- Carries the 42 magnets of an outer-rotor motor and closes their magnetic circuit behind them.
- Datum: the ring's rear face.
- Magnets: 5.2 mm wide, 2 mm thick, 16 mm long, alternating poles, glued inside from 4.25 to 20.25 mm. Their inner faces must lie on Ø88.
- An aluminium rotor hub holds the ring at the rear, on a Ø92.07 seat 2.5 mm long.
- The housing's bore round it is Ø96.5. Leads cross in front from 23 mm on.
- Turns at 1,260 rpm; peak torque 6 N m, reversing. It must hold in the cold as well.
- Dry indoor air. 1,500 a year.

The bore is settled by the magnets: Ø88 plus two thicknesses of 2 mm makes Ø92. It also gives a 0.07 mm press on the hub's seat. Aluminium shrinks more than steel, so cold eases that press, and retaining compound in the joint carries the torque then.

The wall must carry flux. Half of a magnet's 5.2 mm, at an estimated 0.9 T, turns through it to each neighbour: 2.6 x 0.9 / 1.5 = 1.6 T in a 1.5 mm wall, which mild steel still conducts well. That makes the outside Ø95 and leaves 0.75 mm to the housing.

At 20.7 mm long it covers the magnets to just past their front ends and stays clear of the leads.

I turn it from S235, since the field in it is steady and needs no laminations. Thin zinc keeps rust away. A 0.3 mm chamfer at the rear of the bore starts it on the seat.

CAD program (CadQuery, mm):

```python
"""Rotor ring."""

import cadquery as cq

seam = 0.15
lead_in = 0.3
sheets = 46
sheet_t = 0.35
stack_l = sheets * sheet_t
stator_od = 87
magnet_t = 2
air_gap = 0.5
ring_bore = stator_od + 2 * (air_gap + magnet_t)
rotor_od = 95
rotor_overhang = 0.4
rim_flange_t = 0.8
stack_z = 7.5
rotor_z = 2.5
rotor_ring_z = rotor_z + rim_flange_t
rotor_ring_l = stack_z + stack_l + rotor_overhang - rotor_ring_z

ring = (
    cq.Workplane("XY")
    .circle(rotor_od / 2)
    .circle(ring_bore / 2)
    .extrude(rotor_ring_l)
)
ring = ring.faces("<Z").edges(cq.selectors.RadiusNthSelector(0)).chamfer(lead_in)
ring = ring.faces("<Z").edges(cq.selectors.RadiusNthSelector(1)).chamfer(seam)
ring = ring.faces(">Z").edges().chamfer(seam)

result = ring
```
